Seal a drone's canopy against rain and dust, IP54. The canopy's 1.2 mm thick rim stands 3.4 mm above a flat aluminium plate, held there by six screwed feet, and comes off often for service.

Origin at the middle, x to the nose, mm. The rim's outer edge is symmetrical about y = 0. It runs straight across both ends at x = ±201 out to y = ±54, then curves through (±187, ±70), (±160, ±86) and (±103, ±101) to straight flanks at y = ±104 between x = ±95. Toward the tail it bulges to y = ±101 from x = -99 to -143, and steps in to ±92 behind that. Beside these bulges the plate's own edge runs straight from (-130, ±108) to (-160, ±92.5).

The feet stand inside the rim at (±80, ±104) and (±201, 0), each 14 wide and 12 deep. Screw heads, 5.7 across, sit outside it at (±80, ±112) and (±209, 0). We need 150 a year.

The rim is thin and its height is fixed by the feet, so the seal has to be soft and thicker than the gap. Closed-cell foam 5 mm thick is squeezed by 1.6 mm, about a third, which takes up unevenness in a formed rim without pushing hard on it. Closed cells don't soak up water.

The ring mostly runs 1 to 4 mm outside the rim and is roughly 8 mm wide at the ends, so the rim still lands on foam if the canopy sits a little off. At 204 mm from the middle at the ends and at most 106.5 mm on the flanks, it stays about 2 mm clear of the screw heads. It follows the bulges near the tail as well. Full corners there, rounded to 6 mm, would hang about 4 mm over the plate's edge. So they are cut off along that edge, which still leaves 2 mm of foam outside the rim.

At each foot I cut the foam back from inside, 16 mm wide, and leave an unbroken strip under the rim. The foot then stands on metal and the seal stays closed. The strip is narrowest at the four feet on the flanks. If the ring's outer edge sloped inward to 3.5 mm outside the tail bulges, the strip at (-80, ±104) would be only about 2.2 mm wide and 5 mm high, and could lean out from under the rim. So the edge stays at y = ±106.5 as far back as x = -130, which makes the strip 3.7 mm wide at all four.

It is one flat piece, cut by laser without tooling. The foam has a self-adhesive back, which keeps the ring on the plate when the canopy comes off.

The part in FreeCAD (millimetres):

```python
"""Canopy gasket."""

import math

import FreeCAD as App
import Part
from FreeCAD import Vector

FORM_WALL = 1.2
GASKET_T = 5
GASKET_W = 8
ROOF_HALF = (107, 104)
DOME_FACET = 201
FOOT_W = 14
FOOT_LEG = 12
CANOPY_FOOT_X = 80
CANOPY_FEET = [(s * CANOPY_FOOT_X, side * ROOF_HALF[1], side * 90) for side in (1, -1) for s in (1, -1)] + [(DOME_FACET, 0, 0), (-DOME_FACET, 0, 180)]  # x, y, outward
SOCKET_AT = (-121, 101, 437)
SOCKET_PAD = (44, 460)


def mirrored(quarter, rear=None):
    """A whole outline, anticlockwise, from its quarter in +x, +y, and the rear one if that differs."""
    half = quarter + [(-x, y, r) for x, y, r in (rear or quarter)[::-1]]
    return half + [(x, -y, r) for x, y, r in half[::-1]]


def outline(points):
    """A face through corners (x, y, radius)."""
    corners = [Vector(x, y, 0) for x, y, radius in points]
    arcs = []
    for i, (x, y, radius) in enumerate(points):
        corner = corners[i]
        back = (corners[i - 1] - corner).normalize()
        ahead = (corners[(i + 1) % len(corners)] - corner).normalize()
        inward = (back + ahead).normalize()
        angle = back.getAngle(ahead) / 2
        reach = radius / math.tan(angle)
        middle = corner + inward * (radius / math.sin(angle) - radius)
        arcs.append((corner + back * reach, middle, corner + ahead * reach))
    edges = []
    for i, (start, middle, end) in enumerate(arcs):
        edges.append(Part.Arc(start, middle, end).toShape())
        edges.append(Part.LineSegment(end, arcs[(i + 1) % len(arcs)][0]).toShape())
    return Part.Face(Part.Wire(edges))


def gasket(outer, inner, feet):
    """A foam ring, cut back round the cover's feet."""
    up = Vector(0, 0, GASKET_T)
    x0, x1, y1 = -FORM_WALL - FOOT_LEG, -FORM_WALL, (FOOT_W + 2) / 2
    foot = outline([(x0, -y1, 0.6), (x1, -y1, 0.6), (x1, y1, 0.6), (x0, y1, 0.6)]).extrude(up)
    ring = outer.extrude(up).cut(inner.extrude(up))
    for x, y, outward in feet:
        place = App.Placement(Vector(x, y, 0), App.Rotation(Vector(0, 0, 1), outward))
        ring = ring.cut(foot.transformed(place.toMatrix()))
    return ring


end, side, pad_end = DOME_FACET + 3, ROOF_HALF[1] + 2.5, SOCKET_AT[0] - SOCKET_PAD[0] / 2 - 2
# Straight past the flank feet, then along the plate's edge from x = -133 to -147
half = [(end, 55, 12), (187, 75, 40), (160, 89, 80), (112, side, 20), (-133, side, 6), (-147, 99.2, 3), (pad_end - 4, 94, 6), (-160, 89, 60), (-187, 75, 40), (-end, 55, 12)]
nose, pad_inside = [(end - GASKET_W, 51, 10), (182, 68, 40), (157, 81, 80)], -pad_end - GASKET_W + 1
inner = mirrored(nose + [(105, 98, 20)], nose + [(pad_inside, 87, 3), (pad_inside, 97, 1)])

result = gasket(outline(half + [(x, -y, r) for x, y, r in half[::-1]]), outline(inner), CANOPY_FEET)
Part.show(result)
```
